On a micro quadcopter the radio receiver, about 1.2 g, rides on the back of the camera's transmitter. This part joins them and cushions the receiver in crashes. Datum: centre of the transmitter's flat shield, which is 12.2 mm wide and 9 mm high.

- The receiver is 17.8 × 12.8 × 1 mm, in a smooth sleeve, with its centre 0.2 mm below the datum.
- A ledge 5.2 mm below the datum runs 2.8 mm back from the shield's face. The receiver hangs down behind it.
- A button's underside lies 5.1 mm above the datum.
- The camera tilts. If the receiver's back lies more than 5.2 mm behind the shield, it hits the mount at full tilt.
- Fitted by hand, with no other fastening; 2,000 a year.

Thickness is the size that matters. The receiver hangs lower than the ledge, so it must stand more than 2.8 mm off the shield. Being 1 mm thick itself, it may stand off at most 4.2 mm before the tilt suffers. Foam of 4 mm leaves 1.2 mm to the ledge and uses almost all the room behind.

I cut it from double-sided foam, which sticks and cushions in one piece. A height of 9.6 mm covers the shield and leaves 0.4 mm to the ledge and 0.3 mm to the button. The width is 17.6 mm, wider than the shield, so that it backs the receiver almost to its ends. Corners of 0.6 mm suit the die. The receiver has to be placed with care: taped on low, it shortens the tilt.

CAD program (build123d, mm):

```python
"""Foam tape."""

from build123d import *

FOAM_W = 17.6
FOAM_H = 9.6
FOAM_T = 4
FOAM_CORNER = 0.6

with BuildPart() as tape:
    with BuildSketch():
        RectangleRounded(FOAM_W, FOAM_H, FOAM_CORNER)
    extrude(amount=FOAM_T)

result = tape.part
```
